A toy quadcopter of up to 120 g stands on two of these, one at each side. Take the floor under the craft's middle as datum, with x fore and aft and y to the side. Each piece plugs into two upright sockets at x = ±21.5, y = 27, whose mouths are 44 mm above the floor. The sockets are 11 mm deep and taper from 3.9 to 3.7 mm across, with small windows fore and aft from 9.3 mm up.

It must go in by hand without screws and give a stance much wider than the sockets. A hard flat landing puts 18 N on the craft, shared by both pieces, and nothing may stay bent. Yearly need: 200,000.

Stance and strength pull against each other here. I put the feet at y = 59.6, which gives a track of 119 mm and a lever of 32.6 mm to the sockets. Each of the four pegs then sees 18/4 x 32.6 = 147 N mm. A solid root of 3.86 mm has a section modulus of 5.65 mm³, so the stress is 26 MPa. PP yields near 30 and bends rather than snaps.

The piece is one loop of 4 mm rod, leaning out by 39 degrees, with its middle raised so that it stands on two feet. The legs widen to 5.6 mm near the top. A short bend turns each end upright into its peg.

The lower 5 mm of the peg stays solid for the landing load. Above that a 1.4 mm slot splits it, so that two 0.45 mm barbs can spring into the windows. The loop lies flat in the mould's parting plane.

The part in build123d (millimetres):

```python
"""Skid, in the leaning plane of its loop: X fore and aft, Y up the legs, Z out and up.

The origin lies midway between the feet, level with the rod's middle line at the feet: 2 mm above the floor, at y = 59.6 from the craft's middle.
SOCKET_MOUTH counts from the seam of the craft's shells, which is SEAM_Z above the floor.
"""

import functools
import math
from itertools import accumulate
from build123d import *

SEAM_Z = 64
DRAFT = 1.0
SKID_D, SKID_FLARE, SKID_TRACK, SKID_LEAN = 4, 5.6, 59.6, 39
SKID_PATH = [(0, 4.6), (8, 3.8), (17, 1.7), (31, 0), (37.5, 0.9), (41.8, 5.2), (41.4, 11), (33.3, 26), (24.6, 41.5)]
SKID_SOCKET, SOCKET_MOUTH, SOCKET_DEPTH, SKID_PEG_D, PEG_TAPER = (21.5, 27), -20, 11, 3.9, 0.11
PEG_SLOT_W, PEG_SLOT_Z, PEG_BARB, PEG_BARB_W, PEG_BARB_Z = 1.4, 5, 0.45, 1.6, 9.4  # the solid root bears the landing, the split tip snaps in
SLOPE = math.tan(math.radians(DRAFT))


def turned(*profile):
    """A round body about Z from its half section (r, z)."""
    return Solid.revolve(Face(Wire.make_polygon([(r, 0, z) for r, z in profile])), 360, Axis.Z)


def block(x0, x1, y0, y1, root, tip, slope=SLOPE):
    """A drafted block with the given plan at its tip."""
    def plan(grow, z):
        return Wire.make_polygon([(x0 - grow, y0 - grow, z), (x1 + grow, y0 - grow, z), (x1 + grow, y1 + grow, z), (x0 - grow, y1 + grow, z)])
    base, cap = plan(abs(tip - root) * slope, root), plan(0, tip)
    sides = [Face(Wire.make_polygon([a @ 0, a @ 1, b @ 1, b @ 0])) for a, b in zip(base.edges(), cap.edges())]
    return Solid(Shell([Face(base), Face(cap), *sides]))


def between(table, x):
    """Reads a table of (x, value) by straight lines."""
    (x0, v0), (x1, v1) = next(((a, b) for a, b in zip(table, table[1:]) if x <= b[0]), table[-2:])
    return v0 + (v1 - v0) * max(x - x0, 0) / (x1 - x0)


LEAN = math.radians(SKID_LEAN)
SKID_UP = Vector(0, math.cos(LEAN), math.sin(LEAN))  # upright, in the skid's frame
SKID_OUT = Vector(0, -math.sin(LEAN), math.cos(LEAN))
SKID_KNEE = Vector(0, (SKID_TRACK - SKID_SOCKET[1]) / math.sin(LEAN), 0)  # where the leaning plane meets the pegs' axes
SKID_MOUTH = SKID_KNEE + SKID_UP * (SEAM_Z + SOCKET_MOUTH - SKID_D / 2 - SKID_KNEE.Y * math.cos(LEAN))
SKID_PEGS = [Plane(SKID_MOUTH + Vector(hand * SKID_SOCKET[0], 0, 0), x_dir=SKID_OUT, z_dir=SKID_UP).location for hand in (1, -1)]


def skid_path():
    """The loop's middle line, from socket to socket: flat, with a short bend up into each peg."""
    out = Vector(SKID_SOCKET[0], 0, 0)
    flat_end = SKID_KNEE - Vector(0, (SKID_MOUTH - SKID_KNEE).length, 0)
    half = [*(Vector(*p) for p in SKID_PATH), flat_end + out]
    points = [*(Vector(-p.X, p.Y) for p in half[:0:-1]), *half]
    run = [0, *accumulate((b - a).length for a, b in zip(points, points[1:]))]
    loop = Edge.make_spline(points, [(0, -1, 0), (0, 1, 0)], parameters=run, scale=False)
    return Edge.make_tangent_arc(SKID_MOUTH - out, -SKID_UP, flat_end - out), loop, Edge.make_tangent_arc(flat_end + out, (0, 1, 0), SKID_MOUTH + out)


@functools.cache
def make_skid():
    (first, loop, last), sections = skid_path(), []
    for edge, t in [*((first, k / 3) for k in range(3)), *((loop, k / 56) for k in range(57)), *((last, k / 3) for k in range(1, 4))]:
        spot, way = edge @ t, edge % t
        wide = between([(18, SKID_D), (43, SKID_FLARE), (SKID_MOUTH.Y, SKID_D)], spot.Y) / 2
        plane = Plane(spot, x_dir=way.cross(Vector(0, 0, 1)), z_dir=way)
        rim = [plane.from_local_coords((-wide * math.sin(n * math.pi / 4), SKID_D / 2 * math.cos(n * math.pi / 4))) for n in range(8)]
        sections.append(Wire([Edge.make_spline(rim, periodic=True, parameters=list(range(9)))]))
    with BuildPart() as skid:
        add(Solid.make_loft(sections))
        with Locations(*SKID_PEGS):
            r = SKID_PEG_D / 2 - 0.02  # pegs
            add(turned((0, -0.3), (r, -0.3), (r, 0), (r - PEG_TAPER, SOCKET_DEPTH - 0.4), (r - 0.4, SOCKET_DEPTH), (0, SOCKET_DEPTH)))
            barb_r = r - PEG_TAPER + PEG_BARB
            barbs = turned((0, PEG_BARB_Z), (barb_r, PEG_BARB_Z), (barb_r, PEG_BARB_Z + 0.3), (r - 0.5, SOCKET_DEPTH - 0.1), (0, SOCKET_DEPTH - 0.1))
            add(barbs & block(-PEG_BARB_W / 2, PEG_BARB_W / 2, -SKID_D, SKID_D, 0, SOCKET_DEPTH, 0))
            with Locations((0, 0, PEG_SLOT_Z)):
                Box(2 * SKID_D, PEG_SLOT_W, SOCKET_DEPTH, align=(Align.CENTER, Align.CENTER, Align.MIN), mode=Mode.SUBTRACT)
    return skid.part


result = make_skid()
```
